A steering pinion's end bearing has to be kept in its case, and the same part has to seat an angle sensor over the shaft. The bearing is 42 mm across and flush with the case's face; its outer ring is 27.1 mm inside, and the inner ring turns. M5 threads lie 30 mm to each side of the shaft's axis and 8 mm below it. The sensor has a 35.6 mm round spigot and a 74 × 40 mm flange with matching holes. It must read at 1.5 mm from a magnet whose face stands 8 mm out from the case, and its sensing face is 5.5 mm beyond its flange's mounting face. Spur teeth put almost no end load on the bearing. Yearly need: 120, for outdoor use.

The magnet's gap fixes the thickness: 8 + 1.5 − 5.5 = 4 mm. Sheet comes in that size, so the cap is a flat laser-cut piece of 5052-H32 with no machining.

One 36 mm hole does two jobs. It centres the sensor's spigot with 0.4 mm of play, and it leaves a 3 mm ledge all round on the bearing's outer ring. The turning inner ring stays well inside the hole, so nothing rubs. With almost no end load, that ledge is ample.

The outline is 78 × 44 mm with 12 mm corners. It covers the whole bearing and the sensor's flange. Two 5.5 mm holes let the sensor's own M5 screws hold the cap as well. The screws sit below the axis, so the cap fits only one way up. It is tumbled to take off the laser's burr, then anodised.

CAD program (OpenSCAD, mm):

```openscad
// Bearing cap.

$fn = 96;

PINION_BEARING = 42;
CAP_T = 4;
CAP_SCREW = 30;
CAP_HOLE = 36;
CLEAR_M5 = 5.5;
CORNER_R = 12;
eps = 0.01;

module rounded_rectangle(width, height, r) {
    offset(r = r)
        square([width - 2 * r, height - 2 * r], center = true);
}

difference() {
    linear_extrude(height = CAP_T)
        rounded_rectangle(2 * CAP_SCREW + 18, PINION_BEARING + 2, CORNER_R);

    translate([0, 0, -eps])
        cylinder(h = CAP_T + 2 * eps, d = CAP_HOLE);

    for (x = [-CAP_SCREW, CAP_SCREW])
        translate([x, -8, -eps])
            cylinder(h = CAP_T + 2 * eps, d = CLEAR_M5);
}
```
